Every supply must show its ratings: an input line, the currents of eight outputs, warnings and approval marks, legible at arm's length for the life of the server.

The label goes on the left side of the case, a flat galvanised steel face. Measure from the exhaust end and from the underside. Another label starts at 141.5 mm along, and a small hole and a slit lie within the first 15 mm. Upwards, the face is free from 6 to 84 mm. Along the bottom edge a lip stands 0.9 mm proud of the face, and the label must stay behind it when the unit slides into its bay. The face gets warm, and it may be wiped. 30,000 a year.

White polyester film, self-adhesive and die-cut, takes print well and stands warmth and wiping better than paper. It is 0.1 mm thick, so it stays well behind the 0.9 mm lip and doesn't scrape in the bay.

The size is 101 x 71 mm. It runs from 40 to 141 mm along the case and from 10 to 81 mm up. That clears the next label by 0.5 mm, and the hole and slit by a wide margin. The height gives about a dozen lines at 6 mm, enough for the input line, the outputs and the warnings, and the width leaves room for the marks. The corners have a 1 mm radius, because a sharp corner is the first to lift.

CAD program (FreeCAD, mm):

```python
"""Rating label."""

import FreeCAD as App
import Part
from FreeCAD import Vector

LABEL_T, LABEL_R = 0.1, 1
RATING_LABEL = (40, 141, 10, 81)

x0, x1, y0, y1 = RATING_LABEL

label = Part.makeBox(x1 - x0, y1 - y0, LABEL_T, Vector(x0, y0, 0))
upright_edges = [
    e for e in label.Edges
    if abs(e.Vertexes[0].Z - e.Vertexes[1].Z) > LABEL_T / 2
]

result = label.makeFillet(LABEL_R, upright_edges)
Part.show(result)
```
